- Fixed stub axle for a 150 mm castor wheel that is held from one side only, under an indoor robot.
- Datum: middle of the tread; outboard positive.
- Wheel: two sealed 6002 bearings (15 × 32 × 9) at −34 to −25 and 31 to 40, with a sleeve between their inner rings.
- The wheel's inboard cover begins at −43 with a 20 mm bore; the hub cap, glued on over the axle's end, has its inner face at +43.
- Arm: steel, 6 mm thick, its wheel-side face at −50, with a 14 mm reamed bore. Its far side is free for a tool.
- Load: 370 N upward with 185 N sideways at the tread, 75 mm below the axis.
- Dust and mop water on the floor.
- The wheel must come off for a new tyre.
- 1,000 a year.

Everything hangs from one end, so bending decides. At the inner bearing's shoulder the moment is 370 × 34 + 185 × 75 = 26.5 N m. On a 15 mm journal that is 80 MPa, comfortable for C45.

At the arm the moment grows to 32.4 N m. A 40 mm flange spreads it, and one M8 screw from behind draws the flange tight. So that the flange never opens at its edge, the moment may shift the clamp force by (40² + 14²)/(8 × 40) = 5.6 mm at most: 32.4/0.0056 = 5.8 kN, and 6 kN with the sideways pull. Tightened to 15 N m, an M8 gives 15/(0.2 × 0.008) = 9.4 kN. The spigot centres the axle in the arm. At 5.7 mm it stays 0.3 short of the arm's far face, so the washer clamps the arm and not the spigot.

The body behind the journal is 19 mm in the cover's 20 mm bore, a narrow gap against dirt; the bearings' own seals keep out the water. The journal is 14.99 mm, so the bearings slide on. A groove at +40 takes a circlip. The glued hub cap covers it, so for a new tyre the M8 screw is undone and the wheel comes off the arm with its axle, without a press.

Journal, groove and flange are turned in one set-up, so the bearings' shoulder runs true. The spigot follows in a collet.

The model, in CadQuery:

```python
"""Castor axle."""

import cadquery as cq

PITCH = {3: 0.5, 4: 0.7, 5: 0.8, 6: 1, 8: 1.25}
BEARINGS = {6001: (12, 17.1, 23, 28, 8), 6002: (15, 20.4, 26.6, 32, 9), 6204: (20, 28.6, 38.4, 47, 14)}
CIRCLIP_GROOVE, CIRCLIP_T = 14.3, 1  # DIN 471 for a 15 mm shaft
SLIP = 0.01
RUN = 0.04
THICK = 6
OUTER_SEAT = 31
INNER_SEAT = -25
AXLE_BODY = 20
LEG_X = -50
SPIGOT_D = 14
STUB_FLANGE = 40


def cylinder(d, bottom, top):
    return cq.Workplane("XY", origin=(0, 0, bottom)).circle(d / 2).extrude(top - bottom)


def blind_tool(d, depth, z):
    """A tapped hole with a floor, going up from z."""
    core, floor = d - PITCH[d], depth + 3 * PITCH[d]
    return (
        cq.Workplane("XZ", origin=(0, 0, z))
        .polyline([(0, 0), (d / 2, 0), (d / 2, depth), (core / 2, depth), (core / 2, floor), (0, floor + 0.3 * core)])
        .close()
        .revolve(360, (0, 0), (0, 1))
    )


HUB_BORE = BEARINGS[6002][0]
HUB_WIDTH = BEARINGS[6002][4]
JOURNAL = HUB_BORE - SLIP  # g6: the inner rings slide on
SPIGOT_L, CIRCLIP_Z = THICK - 0.3, OUTER_SEAT + HUB_WIDTH


def make_castor_axle():
    """One M8 screw draws its flange against the castor's arm."""
    spigot = cylinder(SPIGOT_D - RUN, LEG_X - SPIGOT_L, LEG_X).faces("<Z").edges().chamfer(0.5)
    flange = (
        cylinder(STUB_FLANGE, LEG_X, LEG_X + THICK)
        .faces("<Z").edges().chamfer(0.3)
        .faces(">Z").edges().chamfer(0.5)
    )
    body = cylinder(AXLE_BODY - 1, LEG_X + THICK, INNER_SEAT - HUB_WIDTH)
    journal = cylinder(JOURNAL, INNER_SEAT - HUB_WIDTH, CIRCLIP_Z + 2.6).faces(">Z").edges().chamfer(0.3)
    groove = (
        cq.Workplane("XY", origin=(0, 0, CIRCLIP_Z))
        .circle(AXLE_BODY / 2)
        .circle(CIRCLIP_GROOVE / 2)
        .extrude(CIRCLIP_T + 0.1)
    )
    return (
        flange.union(spigot)
        .union(body)
        .union(journal)
        .cut(groove)
        .cut(blind_tool(8, 12, LEG_X - SPIGOT_L))
    )


result = make_castor_axle()
```
